A toy robot that drives about on a low pedestal needs a front cover that looks like its feet, hides the travel gears and carries two legs; 100,000 are needed a year. Measured forward from the rear axle and up from the floor, it sits on a chassis rim 11 mm high and 63 mm wide, from 69 to 99.5 mm forward, and on the equally high rim of a round well, 43 mm across and centred 91.5 mm forward. It covers a dome 37.4 mm across and 17.1 mm high at 91.5 mm, and gears up to 23 mm high that lie within 10 mm of the centreline and run in from behind. Two 2.3 mm tapping screws rise from seats 9.5 mm high, 83 mm forward and 26.2 mm off centre, while each leg turns on a knurled 2 mm steel pin, 74.5 mm forward and 26 mm high, with its hub 14.1 to 27.3 mm off centre and a spring of about 3 N mm.

The cover is thin, visible and full of small features, so at this volume I mould it in ABS with 1.5 mm walls. The raised toes are thicker. With level tops their outer tips would be up to 3.9 mm thick, because the plate slopes down under them, and would show sink marks. So the tops outside the round nose slope with the plate, 0.6 mm above it, which leaves about 2.4 mm. Over the nose, which is level, they stay level.

The main plate stays low, with its top at 19.5 mm. A round nose, 44 mm across at its foot, leaves 0.7 mm over the dome. Only the middle has to clear the gears, so a hump rises there to about 30 mm at the back and slopes down forwards. Its sides stay inside 14.1 mm at the pivots, so it fits between the two leg hubs. The back is left open, because the gear train comes in there.

Outside each hub stands a lug 2.5 mm thick, starting 27.5 mm off centre, which leaves 0.2 mm of play. Its 1.97 mm hole grips the pin's knurl and has a lead-in on the outer face, where the pin is pressed in. Slides form these cross holes.

Two 4.8 mm bosses reach down to the screw seats, with 1.84 mm pilots.

The model, in FreeCAD:

```python
"""Foot plate."""

import math
import FreeCAD as App
import Part
from FreeCAD import Vector

WALL = 1.5
DRAFT = 1
TIGHT = 1.97
LEAD_IN = 0.4
SCREW = 2.3
PILOT = 1.84
BOSS = 4.8
SIDES = (1, -1)  # left, right
RIM = 11
NOSE = 99.5
FRONT_HALF = 31.5
FOOT_SCREWS = [(83, 26.2), (83, -26.2)]
SWIVEL_X = 91.5
FOOT_BACK, FOOT_TOP = 69.3, 19.5
HUMP = [(FOOT_BACK, 17), (FOOT_BACK + 0.3, 30.5), (80, 30.3), (101, 24.7), (103, 22.3), (110.5, 20), (111, 17)]
LEG_PIVOT = (74.5, 26)
LEG_LUG = (27.5, 30)


def spot(a, b, level, along):
    return Vector(*{"z": (a, b, level), "y": (a, level, b), "x": (level, a, b)}[along])


def rect(a0, a1, b0, b1, r=0):
    return [(a0, b0, r), (a1, b0, r), (a1, b1, r), (a0, b1, r)]


def flip_a(outline, side=-1):
    return [(side * p[0], *p[1:]) for p in outline]


def flip_b(outline, side=-1):
    return [(p[0], side * p[1], *p[2:]) for p in outline]


def both_a(half):
    return half + flip_a(half)[::-1]


def both_b(half):
    return half + flip_b(half)[::-1]


def loop(outline, level, along="z"):
    """The closed wire of an outline, with its corners rounded."""
    points, corners = [spot(p[0], p[1], level, along) for p in outline], []
    for k, p in enumerate(points):
        r = outline[k][2] if len(outline[k]) > 2 else 0
        back, on = (points[k - 1] - p).normalize(), (points[(k + 1) % len(points)] - p).normalize()
        half = back.getAngle(on) / 2
        reach = r / math.tan(half)
        corners.append((p + back * reach, p + (back + on).normalize() * (r / math.sin(half) - r) if r else None, p + on * reach))
    edges = []
    for k, (first, middle, last) in enumerate(corners):
        if middle is not None:
            edges.append(Part.Arc(first, middle, last).toShape())
        following = corners[(k + 1) % len(corners)][0]
        if (following - last).Length > 1e-6:
            edges.append(Part.LineSegment(last, following).toShape())
    return Part.Wire(edges)


def shrink(outline, d):
    """The outline with every side moved inward by d."""
    points = [Vector(p[0], p[1], 0) for p in outline]
    area = sum(points[k - 1].x * p.y - p.x * points[k - 1].y for k, p in enumerate(points))
    up = Vector(0, 0, math.copysign(1, area))
    moved = []
    for k, p in enumerate(points):
        n0 = up.cross((p - points[k - 1]).normalize())
        n1 = up.cross((points[(k + 1) % len(points)] - p).normalize())
        q = p + (n0 + n1) * (d / (1 + n0.dot(n1)))
        r = outline[k][2] if len(outline[k]) > 2 else 0
        moved.append((q.x, q.y, r - d if r else 0))
    return moved


def prism(outline, start, end, along="z", draft=DRAFT):
    """The outline, drawn at start and extruded to end, narrowing by the draft."""
    base = loop(outline, start, along)
    if draft:
        far = shrink(outline, abs(end - start) * math.tan(math.radians(draft)))
        return Part.makeLoft([base, loop(far, end, along)], True, True)
    return Part.Face(base).extrude(spot(0, 0, end - start, along))


def rod(at, d, start, end, along="z", draft=DRAFT):
    """A round boss or hole of diameter d at start, narrowing toward end."""
    way, long = spot(0, 0, end - start, along), abs(end - start)
    base = spot(at[0], at[1], start, along)
    if draft:
        return Part.makeCone(d / 2, d / 2 - long * math.tan(math.radians(draft)), long, base, way)
    return Part.makeCylinder(d / 2, long, base, way)


def web(profile, y0, y1, wide_z, narrow_z):
    """A plate with a side profile, y0 to y1 thick at wide_z and drafted toward narrow_z."""
    xs = [p[0] for p in profile]
    side = prism(profile, min(y0, y1) - 1, max(y0, y1) + 1, "y", 0)
    return side.common(prism(rect(min(xs) - 2, max(xs) + 2, y0, y1), wide_z, narrow_z, draft=0.6))


def add(shape, other):
    return shape.fuse(other).removeSplitter()


def bore(shape, places, *sizes):
    for at in places:
        shape = shape.cut(rod(at, *sizes))
    return shape


def hole(shape, places, d, start, end, along="z"):
    """A pin or screw hole without draft."""
    return bore(shape, places, d, start, end, along, 0)


def pilot(shape, places, start, end, along="z"):
    """A blind hole for a tapping screw, with its lead-in."""
    shape = bore(shape, places, PILOT, start, end, along, 0.55)
    return bore(shape, places, SCREW, start, start + math.copysign(0.4, end - start), along, 35)


def lead_in(shape, places, d, face, toward, along="z"):
    """The chamfer at the mouth of a hole of diameter d that runs from the face toward that level."""
    way = math.copysign(1, toward - face)
    return bore(shape, places, d + 2 * LEAD_IN + 0.2, face - way * 0.1, face + way * (LEAD_IN + 0.1), along, 45)


def foot_skin(inset=0):
    """The foot plate's outside, or the room that lies inset within it."""
    back = FOOT_BACK - 3 * bool(inset)
    plate = prism([(back - 1, RIM), (NOSE - inset, RIM), (NOSE - 0.8 - inset, 17.5 - inset, 2 - inset), (90, FOOT_TOP - inset), (back - 1, FOOT_TOP - inset)], -40, 40, "y", 0)
    plate = plate.common(prism(both_a([(FRONT_HALF - inset, RIM), (FRONT_HALF - 1.3 - inset, FOOT_TOP - inset)]), back - 1, NOSE + 1, "x", 0))
    nose = rod((SWIVEL_X, 0), 44 - 2 * inset, RIM, FOOT_TOP - 0.2 - inset, draft=5)
    if not inset:
        nose = nose.makeFillet(1.2, [e for e in nose.Edges if e.BoundBox.ZMin > RIM + 1])
    hump = prism([(back, 17)] + [(back if k == 0 else x - inset * 0.3, z - inset) for k, (x, z) in enumerate(HUMP[1:-1])] + [(111 - inset, 17)], -20, 20, "y", 0)
    hump = hump.common(prism(both_b([(back - 5, 15.4 - inset), (113 - inset, 11.3 - inset, 8 - inset)]), 17, 31, draft=7))
    skin = add(add(plate, nose), hump)
    return skin.cut(prism([(50, 0), (back - 0.1, 0), (back + 0.4, 40), (50, 40)], -40, 40, "y", 0))


x, z = LEG_PIVOT
part = foot_skin()
# the toes' tops stay 0.6 above the plate's slope, and level over the round nose, so that their tips don't sink
toe_room = prism([(81.3, 17), (98.7, 17), (98.7, 18.1), (81.3, 22.1)], -40, 40, "y", 0).fuse(rod((SWIVEL_X, 0), 44, RIM, 22, draft=5))
for s in SIDES:
    part = add(part, web([(FOOT_BACK, FOOT_TOP), (x - 2.6, z + 2.9, 2.3), (x + 2.4, z + 2.9, 2.3), (x + 8, FOOT_TOP)], s * LEG_LUG[0], s * LEG_LUG[1], FOOT_TOP, 31))
    toes = prism(flip_b([(85.5, 15.5), (85.5, 28.5), (97, 27), (97, 23.6), (93, 23.3), (93, 20.7), (97, 20.4), (97, 17.3)], s), 17.7, FOOT_TOP + 0.6, draft=8)
    part = add(part, toes.common(toe_room))
# raised panel on the hump
panel = prism(both_b([(81.5, 9.8, 1), (100, 8.3, 1)]), 20, 35)
part = add(part, panel.common(prism([(a, b + 0.4) for a, b in HUMP], -20, 20, "y", 0)))
part = part.cut(foot_skin(WALL))
for at in FOOT_SCREWS:
    part = add(part, rod(at, BOSS, FOOT_TOP - 1, 9.5))
part = pilot(part, FOOT_SCREWS, 9.5, FOOT_TOP - WALL)
for s in SIDES:
    part = hole(part, [LEG_PIVOT], TIGHT, s * 10, s * 31, "y")
    part = lead_in(part, [LEG_PIVOT], TIGHT, s * (LEG_LUG[1] - 0.05), 0, "y")

result = part.removeSplitter()
Part.show(result)
```
